A wire pushed into this contact, without stripping, must make a lasting joint and pass up to 0.48 A to a circuit board in a patch panel. The wires are solid copper, 0.40 to 0.64 mm in diameter (26 to 22 AWG), and come down from above onto a floor 10.5 mm over the board. The contact sits in a plastic pocket: a hole 0.95 x 0.4 mm up to 1.5 mm above the board, then 3.0 x 0.4 mm up to 4.5 mm, then at least 3.0 x 0.7 mm. Below, it is soldered in a 1 mm hole through the 1.6 mm board. Cabinets reach 60 °C, and 19.2 million contacts are needed a year.

I stamp a flat fork from 0.4 mm phosphor bronze and tin it. At this volume a part without bends saves a forming step.

The slot is 0.32 mm wide, 0.08 mm less than the thinnest wire, so every size forces the legs apart. A V entry, 1.6 mm wide and 1.1 mm deep, cuts the insulation. The slot runs from 12.1 mm down to 8.4 mm, so a wire on its floor lies well inside it. I estimate a grip of 18 to 44 N over the wire range, to be tested. A fork that has held the thickest wire stays a little open and should then take 24 AWG or thicker.

Shoulders rest at 1.5 mm, and barbs 3.14 mm wide bite in the 3.0 mm pocket. The tail, 0.7 mm wide and pointed, ends 1.2 mm beyond the board. Its 0.28 mm² carries 0.48 A at 1.7 A/mm².

CAD program (FreeCAD, mm):

```python
"""IDC contact. Its short legs bear 20 N at the V, which cuts the insulation, and bite the seated copper with 18 N (26 AWG) to 44 N (22 AWG).
A terminal that has held 22 AWG takes 24 AWG or thicker after it."""

import FreeCAD as App
import Part
from FreeCAD import Vector

TAIL_OUT = 1.2
POINT = 0.5
BITE = 0.14
BOARD_T = 1.6
SEAT_H = 1.5
POCKET = (3, 0.7)
BLADE_T, BLADE_H, BLADE_W, BLADE_TIP, BLADE_TAIL = 0.4, 13.2, 2.9, 2.5, 0.7
BLADE_SLOT, BLADE_ROOT, BLADE_VEE = 0.32, 8.4, (1.6, 1.1)


def symmetric(half):
    """Corners of the +x half, followed by their mirror image."""
    return half + [(-x, y) for x, y in reversed(half)]


def corner_edges(shape, x, y):
    """Edges through the thickness at (x, y) and (-x, y)."""
    return [e for e in shape.Edges
            if abs(abs(e.CenterOfMass.x) - x) < 0.01 and abs(e.CenterOfMass.y - y) < 0.01]


BLADE_BARB, BLADE_END = POCKET[0] + BITE, -BOARD_T - TAIL_OUT
BLADE_EDGE = [(BLADE_TAIL / 2 - 0.15, BLADE_END), (BLADE_TAIL / 2, BLADE_END + POINT), (BLADE_TAIL / 2, SEAT_H),  # tail
              (BLADE_W / 2, SEAT_H), (BLADE_W / 2, SEAT_H + 0.6), (BLADE_BARB / 2, SEAT_H + 1.4),  # shoulder and barb
              (BLADE_BARB / 2, SEAT_H + 2.2), (BLADE_W / 2, SEAT_H + 2.4), (BLADE_W / 2, BLADE_ROOT), (BLADE_TIP / 2, BLADE_H)]  # leg
BLADE_FORK = [(BLADE_VEE[0] / 2, BLADE_H), (BLADE_SLOT / 2, BLADE_H - BLADE_VEE[1]), (BLADE_SLOT / 2, BLADE_ROOT)]

points = [Vector(x, y, -BLADE_T / 2) for x, y in symmetric(BLADE_EDGE + BLADE_FORK)]
blade = Part.Face(Part.makePolygon(points + points[:1])).extrude(Vector(0, 0, BLADE_T))

# shoulders
blade = blade.makeFillet(0.2, corner_edges(blade, BLADE_W / 2, SEAT_H))

# leg tips
blade = blade.makeFillet(0.2, corner_edges(blade, BLADE_TIP / 2, BLADE_H))

# slot root
blade = blade.makeFillet(0.15, corner_edges(blade, BLADE_SLOT / 2, BLADE_ROOT))

result = blade
Part.show(result)
```
